- Carries a cable-chain tray beside the long beam of a press robot; three arms share one tray.
- Datum: the frame plate's vertical outer face, at the level of the tray's underside, on the arm's centreline.
- Frame plate: 6 mm steel with two M6 threads, 32 mm up and 10 mm to each side.
- Tray: 2 mm sheet lying from 30 to 130 mm out, with two M4 clearance holes 119 mm out and 10 mm to each side. The tray is fitted from above, with no reach underneath.
- Overhead: the beam's underside is 52 mm up.
- Load: 50 N, 80 mm out, with the shaking of a moving chain.
- Quantity: 1,200 a year.

An angle does this job: one leg on the frame, one under the tray. I laser-cut it from 4 mm S235, bend it once and powder-coat it. At 40 mm wide, 50 N acting 72 mm from the bend gives 3,600/(40 × 4²/6) = 34 MPa, which leaves room for the shaking.

The upright leg ends 46 mm above the tray's underside, 6 mm short of the beam. Its two holes are 6.9 mm, so the bend's tolerance does not keep the M6 screws out. The level leg is 126 mm long and stops 4 mm inside the tray's edge.

Nobody can hold a nut under the tray, so the two M4 holes are tapped straight into the leg. Four millimetres of steel is one screw diameter of thread.

The model, in build123d:

```python
"""Tray arm. The brief's datum is at x = -80, y = 0, z = 322; the arm reaches out from the frame toward -x."""

from itertools import product as every
from typing import NamedTuple
from build123d import *

RIGHT = (1, 0, 0)
BACK = (0, 1, 0)
UP = (0, 0, 1)
DOWN = (0, 0, -1)


def along(point, way, distance):
    return tuple(p + w * distance for p, w in zip(point, way))


def about(centre, half):
    return centre - half, centre + half


def size(span):
    return span[1] - span[0]


def grid(x, y, z):
    return list(every(*[v if isinstance(v, (tuple, list)) else (v,) for v in (x, y, z)]))


CLEAR = {3: 3.4, 4: 4.5, 5: 5.5, 6: 6.6, 8: 9}
SHEET_PLAY = 0.3  # added to the clearance holes of bent and moulded pieces
SHEET = 2


class Screws(NamedTuple):
    """A set of screws: way is where the shanks point, grip runs from under the heads to the thread's mouth."""
    head: str
    d: int
    length: int
    way: tuple
    grip: float
    seats: list


CHEEK_X = 80
LONG_TRAY_X = (-210, -110)
LONG_TRAY_Z = 322
ARM_W = 40
ARM_T = 4
ARM_H = 50
TRAY_ARM_SCREWS = Screws("Cap", 6, 12, RIGHT, ARM_T, grid(-CHEEK_X - ARM_T, about(0, 10), LONG_TRAY_Z + 32))
TRAY_FLOOR_SCREWS = Screws("Button", 4, 6, DOWN, SHEET, grid(-199, about(0, 10), LONG_TRAY_Z + SHEET))


def outline(*corners):
    """A sketch through corners (u, v) or (u, v, radius)."""
    with BuildSketch() as sketch:
        Polygon(*[c[:2] for c in corners], align=None)
        for corner in corners:
            if len(corner) > 2 and corner[2]:
                fillet(sketch.vertices().sort_by_distance((*corner[:2], 0))[0], corner[2])
    return sketch.sketch


def folded(thickness, *corners):
    """The section of bent sheet that lies to the left of the line through corners; a third number is a bend's inside radius."""
    points = [Vector(*c[:2]) for c in corners]
    ways = [(b - a).normalized() for a, b in zip(points, points[1:])]
    lefts = [Vector(-w.Y, w.X) for w in ways]
    near, far = [], []
    for k, point in enumerate(points):
        before, after = lefts[max(k - 1, 0)], lefts[min(k, len(lefts) - 1)]
        other = point + (before + after) * (thickness / (1 + before.dot(after)))
        turn, radius = before.cross(after).Z, corners[k][2] if len(corners[k]) > 2 else thickness
        near.append((point.X, point.Y, (radius + thickness * (turn > 0)) * (abs(turn) > 0.01)))
        far.append((other.X, other.Y, (radius + thickness * (turn < 0)) * (abs(turn) > 0.01)))
    return outline(*near, *far[::-1])


def slab(sketch, way, span, mode=Mode.ADD):
    """Extrudes a sketch along RIGHT (it is drawn in y, z), BACK (x, z) or UP (x, y)."""
    plane = {RIGHT: Plane.YZ.offset(span[0]), BACK: Plane.XZ.offset(-span[0]), UP: Plane.XY.offset(span[0])}[way]
    extrude(plane * sketch, amount=size(span), dir=way, mode=mode)


def rods(d, points, way, length, mode=Mode.ADD):
    with Locations(*[Plane(origin=p, z_dir=way).location for p in points]):
        Cylinder(d / 2, length, align=(Align.CENTER, Align.CENTER, Align.MIN), mode=mode)


def holes(d, points, way, depth):
    rods(d, points, way, depth, Mode.SUBTRACT)


def clearance(*sets, extra=0):
    for s in sets:
        holes(CLEAR[s.d] + extra, s.seats, s.way, s.grip)


def mouths(screws):
    return [along(p, screws.way, screws.grip) for p in screws.seats]


def tapped_through(wall, *sets):
    for s in sets:
        holes(s.d, mouths(s), s.way, wall)


low = LONG_TRAY_Z - ARM_T
with BuildPart() as arm:
    slab(folded(ARM_T, (LONG_TRAY_X[0] + 4, low), (-CHEEK_X, low), (-CHEEK_X, low + ARM_H)), BACK, about(0, ARM_W / 2))
    clearance(TRAY_ARM_SCREWS, extra=SHEET_PLAY)
    tapped_through(ARM_T, TRAY_FLOOR_SCREWS)

result = arm.part
```
